- Job: brace a mower's track beam against the chassis side plate, and hold the nut of the track's tension bolt.
- Datum: the corner where the upright plate meets the level of the beam's flat top. "Out" is away from the plate.
- The beam is 144 mm wide and lies against the plate; its inner and outer edges are both folded to a 6 mm outside radius.
- The M12 tension bolt runs fore and aft, 72 mm out and 15 mm up. Its nut bears on the brace's forward face with 2,000 N, rearward.
- On a 45 degree bank the track pushes up with 880 N and inward with 880 N, 160 mm below the datum. Two more braces and the beam's own seam share this.
- The track passes overhead: underside 146 mm up, guide horns down to 113 mm between 44 and 100 mm out.
- Mud and stones. 1,600 a year.

One flat plate can do both jobs, so it is laser-cut from 5 mm S235 and welded along two edges.

It is an L. The low arm, 40 mm high, carries the bolt hole. The 2,000 N act 15 mm above the weld: 30 N·m over about 48 mm of plate width gives 150 MPa, under the 235 MPa yield.

The upright arm runs 114 mm up the side plate, because a long seam resists the beam's tilting best. It is only 36 mm wide, so it stays 8 mm inboard of the horns' tips and 32 mm under the track. A 25 mm radius joins the arms where the load turns the corner.

The foot is 138 mm long and stops where the beam's outer fold begins, so the weld's outer end lies on flat steel. At the plate the foot's first 6 mm bridge the beam's inner fold, so the foot's weld starts 6 mm out. The hole is 13.5 mm, normal clearance for M12.

CAD program (CadQuery, mm):

```python
"""Front gusset. x runs outward from the side plate, y up from the beam."""

import cadquery as cq

CLEAR = {3: 3.4, 4: 4.5, 5: 5.5, 6: 6.6, 8: 9, 10: 11, 12: 13.5}  # clearance holes, ISO 273 medium
PLATE = 3
GUSSET_T = 5
BEAM_W = 144
BEAM_TOP = 160
TUBE = 30
PUSH_Z = BEAM_TOP + TUBE / 2
TENSION_D = 12

reach = BEAM_W - 2 * PLATE
gusset = (
    cq.Workplane("XY")
    .workplane(offset=-GUSSET_T / 2)
    .polyline([(0, 0), (reach, 0), (reach, 40), (36, 40), (36, 114), (0, 114)])
    .close()
    .extrude(GUSSET_T)
)
for x, y, radius in [(reach, 40, 22), (36, 40, 25), (36, 114, 12)]:
    gusset = gusset.edges("|Z").edges(cq.selectors.NearestToPointSelector((x, y, 0))).fillet(radius)

gusset = (
    gusset.faces(">Z")
    .workplane(origin=(0, 0, 0))
    .moveTo(BEAM_W / 2, PUSH_Z - BEAM_TOP)
    .hole(CLEAR[TENSION_D])
)

result = gusset
```
